- Carries a sprung door and passes the hinge torque along it from the driven end.
- Datum: the hinge axis at mid-length; x along it, y towards the door, z up with the door hanging open.
- Carrier blocks: faces at y = 7.5, M3 threads at x = ±81.2, z = -9 and -25. Their position is set by the bearings, not by this part.
- The stub shafts end at x = ±71.2; clamps stand at x = ±86.2.
- Two yokes, 26 wide, centred on x = ±55, reach through towards the door below z = -20.5. Each is held from the front by M3 screws 16.5 to either side, at z = -20.5.
- Two springs, 8 in diameter, push on the door from x = ±28, z = -19.5, with 70 N each.
- The door's back is at y = 15.2 and comes up to 1.2 closer when shut.
- Torque 10 N m shut, 13.6 N m if blocked. 120 a year.

Torque comes in at one end only, so twist is the enemy. A flat plate 6 thick would be soft, and the door leaves no room to thicken it on that side. But the hinge line between the two stubs is empty. I run a spine along it, 10.5 high, which makes the section 16 deep. It ends at x = ±69, 2.2 short of the stubs. Where the plate is bare beyond the spine, 13.6 N m makes about 36 MPa, easy for 6061-T6.

Notches 26.6 wide let the yokes through. The springs sit in pockets 4.5 deep, which leaves 1.5 of floor. The screws to the carrier blocks go in from the door's side, so their heads are sunk 3.2 to lie below the face. Their holes are 3.4, so the plate settles on the blocks where the bearings hold them.

Outline and holes are milled from the back, then the front is taken down round the spine. It is nickel plated.

The model, in FreeCAD:

```python
"""Swing plate."""

import FreeCAD as App
import Part
from FreeCAD import Vector

CLEAR = {3: 3.4, 4: 4.5, 5: 5.5}
COUNTERBORE = {3: 6.2, 4: 7.5}      # for cap screws
MILL_R = 3.2                        # inside corners keep the radius of a 6 cutter
PLATE_L = 228.6
PLATE_END = PLATE_L / 2
BLOCK_T = 9.5
BLOCK_IN = PLATE_END - BLOCK_T      # inner face of the bearing block at the driven end
RIM_T = 1.5
THRUST_T = 3
END_PLAY = 0.2
SWING_FRONT, SWING_T, SWING_TOP, SWING_LOW = 7.5, 6, 6, -29.5       # swing plate
SPINE_HALF, SPINE_FRONT, SPINE_LOW = 69, -2.5, -4.5                  # its spine takes the torque across to the far side
SWING_BACK = SWING_FRONT + SWING_T
SWING_SCREW_ZS = (-9, -25)
SWING_SINK = 3.2
CLAMP_OUT = BLOCK_IN - RIM_T - THRUST_T - END_PLAY / 2
HUB_W, CHEEK_T = 11.5, 2.5
CLAMP_IN = CLAMP_OUT - HUB_W - CHEEK_T
ARM_T = 10
ARM_IN = CLAMP_IN - ARM_T
ARM_MID = ARM_IN + ARM_T / 2
CARRIER_GAP = 0.4                                           # between the clamps and the ends of the swing plate
CARRIER_END = CLAMP_IN - CARRIER_GAP
FLOAT_X = 55
FLOAT_Z = -36
YOKE_W = 26
YOKE_SHOULDER = 15.5
YOKE_HOLES = [(k * 16.5, YOKE_SHOULDER) for k in (-1, 1)]
NOTCH_HALF, NOTCH_Z = YOKE_W / 2 + 0.3, -17
SWING_HOLES = [(k * ARM_MID, z) for k in (-1, 1) for z in SWING_SCREW_ZS]
YOKE_SCREWS = [(k * FLOAT_X + x, FLOAT_Z + z) for k in (-1, 1) for x, z in YOKE_HOLES]
POCKET_D = 9
POCKET_DEPTH = 4.5
SPRING_ARM = 16.5
UPPER_SPRING_X = 28
UPPER_SPRINGS = [(k * UPPER_SPRING_X, SPRING_ARM) for k in (-1, 1)]


def drilled(x, z, d, depth):
    """A hole's cylinder, from the back face of the plate toward -y."""
    return Part.makeCylinder(d / 2, depth, Vector(x, SWING_BACK, z), Vector(0, -1, 0))


plate = Part.makeBox(2 * CARRIER_END, SWING_T, SWING_TOP - SWING_LOW,
                     Vector(-CARRIER_END, SWING_FRONT, SWING_LOW))

# notches for the yokes, open at the low edge
notches = [Part.makeBox(2 * NOTCH_HALF, SWING_T + 2, NOTCH_Z - SWING_LOW + 1,
                        Vector(x - NOTCH_HALF, SWING_FRONT - 1, SWING_LOW - 1))
           for x in (-FLOAT_X, FLOAT_X)]
plate = plate.cut(notches[0]).cut(notches[1])
corners = [e for e in plate.Edges
           if abs(e.CenterOfMass.z - NOTCH_Z) < 0.01
           and abs(e.CenterOfMass.y - (SWING_FRONT + SWING_T / 2)) < 0.01]
plate = plate.makeFillet(MILL_R, corners)

spine = Part.makeBox(2 * SPINE_HALF, SWING_FRONT - SPINE_FRONT, SWING_TOP - SPINE_LOW,
                     Vector(-SPINE_HALF, SPINE_FRONT, SPINE_LOW))
plate = plate.fuse(spine).removeSplitter()

for x, z in SWING_HOLES:
    plate = plate.cut(drilled(x, z, CLEAR[3], SWING_T))
    plate = plate.cut(drilled(x, z, COUNTERBORE[3], SWING_SINK))
for x, z in YOKE_SCREWS:
    plate = plate.cut(drilled(x, z, 3, SWING_T))
for x, z in UPPER_SPRINGS:
    plate = plate.cut(drilled(x, FLOAT_Z + z, POCKET_D, POCKET_DEPTH))

result = plate
Part.show(result)
```
